Two clear lids lie side by side on a scanner's deck. When raised, both must stay up until pulled down. One part between them should hold either or both.

- X is measured from the middle between the lids. Their facing edges are at X ±25.5, with end play of 0.2 mm away from the middle and 0.5 mm toward it.
- Each edge has a round-headed stud, 3.7 mm across, that stands out by 1.3 mm.
- A raised lid leans back 32°. Its stud is then about 22 mm above the deck, measured along a line that leans back 28° from a point 1.5 mm behind the hinge axis. The stud's centre lies 2.1 mm behind that line.
- Between the lids the deck is solid to X ±25, except for hinge-pin holes that start at X ±20.5.
- A light pull on the lid's edge, a few newtons, has to free it.
- It is handled daily and wiped with alcohol.
- 120 a year.

The lids only need a springy edge to snap past, so a bail bent from 1.4 mm stainless 304 wire can do the job for both.

Its legs stand at X ±24.3, 0.5 mm clear of the lids' edges; a lid slid fully inward just touches its leg. Each stud overlaps its leg by 0.8 mm, or 0.6 mm once the leg has pushed the lid outward by its 0.2 mm of end play. The leg is pushed aside by that much, and the stud drops in behind it. The bail leans 28° and is 50 mm high, so the studs meet the straight of the legs.

Taken as a plain cantilever 22 mm long, a leg pushed 0.6 mm would see 3 × 193,000 × 0.7 × 0.6/22² = 500 MPa. The crossbar stiffens it: worked out as a frame, it sees about 540 MPa. Soft wire would stay bent, so it has to be cold drawn. The pull to free a lid is estimated at 2 N and is to be tested.

The bail owes its height to both lids passing it at once. The crossbar then keeps the legs from swaying: in a bail 32 mm high they would see about 1,600 MPa from the sideways push alone, which can bend even cold-drawn wire for good, and each lid would take about 15 N instead of a few. At 50 mm the legs see about 730 MPa sideways, and each lid takes about 4 N.

The pull also bends the legs along the lids' path. 4 N at a lid's edge, 73.5 mm from the hinge, are 11 N at its stud, 26 mm from the hinge; 11 N × 22 mm put about 900 MPa into the wire. This peaks when the legs are about two thirds aside, so at right angles the two make √(900² + 490²), or about 1,000 MPa. The wire therefore has to be drawn to spring temper, with a tensile strength of about 1,700 MPa.

Near the deck the legs step in to X ±18, clear of the hinge-pin holes, and are glued in 8 mm deep. All bends have a 3 mm radius.

The part in CadQuery (millimetres):

```python
"""Lid catch. Drawn upright: z = 0 is the deck's surface, and z runs up the bail, which leans back 28 degrees in place.
The stud of a raised lid pushes a leg aside by 0.6 and drops in behind it; an estimated 2 N at the lid's edge free it."""

import math
import cadquery as cq

CATCH_WIRE = 1.4
CATCH_FOOT = 18
CATCH_HALF = 24.3
CATCH_HEIGHT = 50  # a lower crossbar makes the legs too stiff for both lids at once
CATCH_SUNK = 8


def filleted_path(corners, radii):
    """Straights through corners, joined by bends of these radii."""
    path = cq.Workplane("XZ").moveTo(*corners[0])
    for before, corner, after, radius in zip(*(map(cq.Vector, corners[k:]) for k in range(3)), radii):
        come, go = (corner - before).normalized(), (after - corner).normalized()
        setback = radius * math.tan(come.getAngle(go) / 2)
        start, end = corner - come * setback, corner + go * setback
        path = path.lineTo(start.x, start.y).tangentArcPoint((end.x, end.y), relative=False)
    return path.lineTo(*corners[-1]).wire()


def catch_bends():
    leg = [(CATCH_FOOT, -CATCH_SUNK), (CATCH_FOOT, 4), (CATCH_HALF, 10), (CATCH_HALF, CATCH_HEIGHT)]
    return [(-x, z) for x, z in leg] + leg[::-1], [3] * 6


result = (
    cq.Workplane("XY", origin=(-CATCH_FOOT, 0, -CATCH_SUNK))
    .circle(CATCH_WIRE / 2)
    .sweep(filleted_path(*catch_bends()))
)
```
